Under an indoor robot's main plate hangs a floor plate with its charging contacts and suspension stops, held by four upright spacers. With the floor plate's top face as zero, the main plate's underside lies at 104.65 mm; the plates are 6.35 and 9.53 mm thick, and each has a 6.6 mm hole on the spacer's axis, countersunk for an M6 head from its far side. A low obstacle can push the floor plate sideways with 230 N, shared by the four, and a suspension arm can press down on the floor plate with about 90 N, 62 mm outboard of each front one's axis; floors are dry, and 1,200 spacers are needed a year.

The spacer has to set a height and resist a sideways push, so both ends must stand square and stay clamped. I turn it from 19.05 mm aluminium bar to a length of 104.65 mm.

A quarter of 230 N over that length bends each end with 57.5 × 0.105 / 2 = 3 N m. At a front spacer the suspension arm can add up to 90 × 0.062 = 5.6 N m at the lower end. Together, 8.6 N m is only about 13 MPa in the bar. The diameter is there for the end faces: even after the 0.5 mm chamfers they are 18 mm wide, so the screw's clamp keeps the joint shut. Against 8.6 N m that takes about 3.5 kN, which a properly tightened M6 screw gives with some to spare.

Both ends are tapped M6, 14 mm deep. An M6 x 20 through the main plate enters 10.5 mm, and an M6 x 16 through the floor plate enters 9.6 mm, so neither reaches the end of its thread. The two ends are alike, so it can't be fitted upside down.

CAD program (FreeCAD, mm):

```python
"""Pillar."""

import math

import FreeCAD as App
import Part
from FreeCAD import Vector

LIGHT_PLATE = 6.35
BAR = 19.05
PITCH = {3: 0.5, 4: 0.7, 5: 0.8, 6: 1, 8: 1.25, 10: 1.5, 12: 1.75}
LEAD_IN = 0.5
GROUND_CLEARANCE = 35
MAIN_Z = 146
FLOOR_TOP = GROUND_CLEARANCE + LIGHT_PLATE
PILLAR_L = MAIN_Z - FLOOR_TOP
Z = Vector(0, 0, 1)


def tan(a):
    return math.tan(math.radians(a))


def hole(body, d, depth, point, z=Z):
    """A hole from point into the body, against z."""
    return body.cut(Part.makeCylinder(d / 2, depth, point, z * -1))


def drilled(body, d, depth, point, z=Z):
    """A blind hole that ends in the drill's point."""
    body = hole(body, d, depth, point, z)
    return body.cut(Part.makeCone(d / 2, 0, d / 2 / tan(59), point - z * depth, z * -1))


def tapped(body, m, depth, point, z=Z, pitches=2):
    """A blind thread, with the tap drill running on past it."""
    body = hole(body, m, depth, point, z)
    return drilled(body, round(m - PITCH[m], 1), depth + pitches * PITCH[m], point, z)


pillar = Part.makeCylinder(BAR / 2, PILLAR_L)
pillar = pillar.makeChamfer(LEAD_IN, [e for e in pillar.Edges if isinstance(e.Curve, Part.Circle)])
pillar = tapped(pillar, 6, 14, Vector(0, 0, PILLAR_L))
pillar = tapped(pillar, 6, 14, Vector(0, 0, 0), Z * -1)

result = pillar
Part.show(result)
```
